This plate joins the frame of a powered prosthetic hand to its turning wrist. Heights are in mm along the wrist's axis, from the socket's end. The frame's foot stands on the plate at 30, with four M3 threads at x ±9.5, y −3.4 and 6.75; a 2.2 mm cover screw with a 4.2 head rises at x 0, y 15.6. A nickel-plated adapter turns below: top face at 21 and 42 across, notched rim 38.8 inside down to 17.7, then a 34 bore down to 12.5. A split collar clamps from outside, 37 in bore from 23.9 to 26.2, with a cone 0.7 high under that. A locking key, 4.7 round with upright flats 3.2 apart, slides radially at height 20.2, 29° from x toward y, and carries 7 N m. An M8 x 0.75 power plug sits on the axis. Bending reaches 14 N m. 500 a year, exposed to sweat.

Nearly every interface is round and concentric, so I turn the plate from 6061 and drill the rest. It is hard anodised because the plated adapter turns on it.

The spigot is 33.85 across, leaving 0.15 in the 34 bore for coats and running. Above it a 42 flange rests on the adapter at height 21, and its coned top takes the collar.

The deck is 3.5 thick, which gives the plug more than four turns of thread. Under it I bore a 31.5 pocket. The M3 heads reach 14.5 from the axis, so they fit inside.

At 7 N m the key pushes with 7,000 / 20.2 = 347 N. Its guide is drawn 4.76 round and 3.26 between flats, 0.06 over the key, so that it can slide but not roll. But like the spigot it is drawn before coating, and hard anodising adds about 0.025 to each face. That leaves only 0.01 of play, and the key may jam: as drawn, the guide is too tight. KEY_PLAY must become 0.11, so that the guide is drilled, then broached to 4.81 and 3.31 before the plate is anodised, and keeps its 0.06 under the coat. The skirt round the pocket is only 1.2 thick at the spigot, and the 4.6 recess for the cover screw's head cuts through it there.

The part in OpenSCAD (millimetres):

```openscad
// Wrist plate.

$fn = 192;

CLEAR_3 = 3.4;
CLEAR_2_2 = 2.5;
LEAD_IN = 0.3;
FAR = 150;
COLLAR_R = 27;
JOINT_Z = 21;
FLANGE_R = 21;
FLANGE_HIGH = 23.2;
FLANGE_CONE = 0.7;
NECK_R = 18.5;
SPIGOT_D = 34;
SPIGOT_Z = [15, 19];
WRIST_PLAY = 0.15;  // the coats take 0.1 of the play
DECK_Z = 30;  // top of the wrist plate
DECK_T = 3.5;
DECK_POCKET = 31.5;
KEY_TURN = 29;
KEY_Z = 20.2;
KEY_PIN = 4.7;
KEY_FLATS = 3.2;
KEY_PLAY = 0.06;
CROWN_R = 19.4;
CROWN_PLAY = 0.2;
PLUG_THREAD = 8;
FOOT_SCREWS = [for (x = [-9.5, 9.5], y = [-3.4, 6.75]) [x, y]];
HEEL_SCREW_Y = 15.6;
HEEL_RECESS = 4.6;

module wrist_plate_section() {
    spigot = (SPIGOT_D - WRIST_PLAY) / 2;
    step = CROWN_R - CROWN_PLAY;
    foot = SPIGOT_Z[0];
    shoulder = SPIGOT_Z[1];
    floor_z = DECK_Z - DECK_T;
    polygon([
        [PLUG_THREAD / 2, floor_z],
        [DECK_POCKET / 2, floor_z],
        [DECK_POCKET / 2, foot],
        [spigot - LEAD_IN, foot],
        [spigot, foot + LEAD_IN],
        [spigot, shoulder],
        [step, shoulder],
        [step, JOINT_Z],
        [FLANGE_R, JOINT_Z],
        [FLANGE_R, FLANGE_HIGH],
        [NECK_R, FLANGE_HIGH + FLANGE_CONE],
        [NECK_R, DECK_Z - LEAD_IN],
        [NECK_R - LEAD_IN, DECK_Z],
        [PLUG_THREAD / 2, DECK_Z]
    ]);
}

// Round, with two upright flats.
module key_shank(play = 0) {
    intersection() {
        circle(d = KEY_PIN + play);
        square([FAR, KEY_FLATS + play], center = true);
    }
}

difference() {
    rotate_extrude() wrist_plate_section();

    translate([0, 0, KEY_Z])
        rotate([0, 90, KEY_TURN])
            linear_extrude(height = COLLAR_R) key_shank(KEY_PLAY);

    for (p = FOOT_SCREWS)
        translate(p) cylinder(d = CLEAR_3, h = FAR);

    translate([0, HEEL_SCREW_Y]) {
        cylinder(d = CLEAR_2_2, h = FAR);
        cylinder(d = HEEL_RECESS, h = DECK_Z - DECK_T);
    }
}
```
